- Half of a cover that hides the screws where a robot arm's tube meets a joint, and gives people a smooth surface to touch.
- Datum: the joint's rim, z = 0, with the tube along +z.
- Joint: 117 mm across up to z = 0.
- Flange on the joint: 111.9 mm across up to z = 3, carrying ten screw heads, 7 mm across, on a 100 mm circle, up to z = 7.
- Tube: 88 mm outside, painted, with nothing on it above the flange.
- The cover must come off with a hand tool while the arm stays assembled, and must stay put while the arm moves.
- It carries only its own weight and an occasional knock.
- Two covers in each arm, each of two halves: 8,000 halves a year.

The tube passes through the cover, so it has to open along its length. I make both halves identical, which needs one mould: each has a screw seat on one side and a nut trap on the other, and two M3 screws pull a pair together. A 0.6 mm seam stays open, so the halves clamp on the tube before they touch.

PC-ABS takes knocks, and at 8,000 a year it is moulded. The wall is 2.2 mm. The foot is 117.4 mm across, almost flush with the joint. From there the outside sweeps in to 95 mm over a height of 30 mm, with rounded shoulders and no edge to catch a hand.

The room inside is 113 mm across at the foot and clears flange and heads. The screws cross the seam at z = 18, above those heads and just outside the tube. The mould parts at the seam, and the end faces have a slight draft.

The model, in CadQuery:

```python
"""Collar half. Two of these are screwed together round the tube, and cover a tube flange's screws."""

import math
import cadquery as cq

CLEAR = {2: 2.4, 2.5: 2.9, 3: 3.4, 4: 4.5}
LEAD = 0.4  # lead-in chamfers
DRAFT = 1.2
BARREL = 59.5
NECK = BARREL - 1  # side boss, and the barrel below the arched step
SPIGOT = 56
UPPER_R = 44
COLLAR_HEIGHT, COLLAR_WALL, COLLAR_SEAM = 30, 2.2, 0.6
COLLAR_SCREW = (8.5, 47.5, 18)  # seats of head and nut: from the seam, from the axis, high
COLLAR_HEAD, COLLAR_NUT = ((COLLAR_SCREW[0], side * COLLAR_SCREW[1], COLLAR_SCREW[2]) for side in (1, -1))


def bored(place, outline):
    """The tool for a hole of that outline of (radius, x), along x from its place."""
    points = [(0, outline[0][1]), *outline, (0, outline[-1][1])]
    return (
        cq.Workplane("XY", origin=place)
        .polyline([(x, r) for r, x in points])
        .close()
        .revolve(360, (0, 0, 0), (1, 0, 0))
    )


def collar_outline(wall=0):
    """A round shoulder that sweeps in to the tube; with a wall, the room inside."""
    foot, lip = NECK + 0.2, UPPER_R + 3.5
    bevel = 0.4  # draft of the end faces
    return [
        (foot - wall, 0 if wall else bevel),
        (foot - wall, 11 - wall / 3),
        (lip - wall, COLLAR_HEIGHT - 3.4 - wall / 3),
        (lip - wall, COLLAR_HEIGHT - wall - bevel),
    ]


def collar_body(wall=0):
    outline = collar_outline(wall)
    top = COLLAR_HEIGHT - wall
    half = cq.Sketch().polygon([(0, 0), (SPIGOT + LEAD, 0), *outline, (UPPER_R, top), (0, top), (0, 0)])
    rounds = [(outline[1], 12 - wall)]
    if not wall:
        rounds += [(outline[2], 5), (outline[3], 1)]
    for (x, y), radius in rounds:
        half = half.vertices(cq.selectors.NearestToPointSelector((x, y, 0))).fillet(radius).reset()
    return cq.Workplane("XZ").placeSketch(half).revolve(360, (0, 0, 0), (0, 1, 0))


def collar_room():
    room = collar_body(COLLAR_WALL)
    for place in (COLLAR_HEAD, COLLAR_NUT):
        room = room.cut(bored(place, [(4.8, -10), (5.6, 30)]))
    return room.union(cq.Workplane("XY").circle(UPPER_R - 0.02).extrude(COLLAR_HEIGHT))


# The nut trap narrows from its open end to the nut's seat
trap_depth = 30
trap_flat = 2.85 + trap_depth * math.tan(math.radians(DRAFT))
trap_mouth = (COLLAR_NUT[0] + trap_depth, COLLAR_NUT[1], COLLAR_NUT[2])
nut_trap = (
    cq.Workplane(cq.Plane(origin=trap_mouth, xDir=(0, 0, 1), normal=(-1, 0, 0)))
    .polygon(6, 2 * trap_flat / math.cos(math.radians(30)))
    .extrude(trap_depth, taper=DRAFT)
)

collar = (
    collar_body()
    .cut(collar_room())
    .intersect(cq.Workplane("XY", origin=(COLLAR_SEAM / 2, 0, 0)).box(100, 200, 100, centered=(False, True, True)))
)
for place in (COLLAR_HEAD, COLLAR_NUT):
    collar = collar.cut(bored(place, [(CLEAR[3] / 2 + 0.1, 0), (CLEAR[3] / 2 - 0.05, -COLLAR_SCREW[0])]))
collar = collar.cut(bored(COLLAR_HEAD, [(3, 0), (3.6, 30)])).cut(nut_trap)

result = collar
```
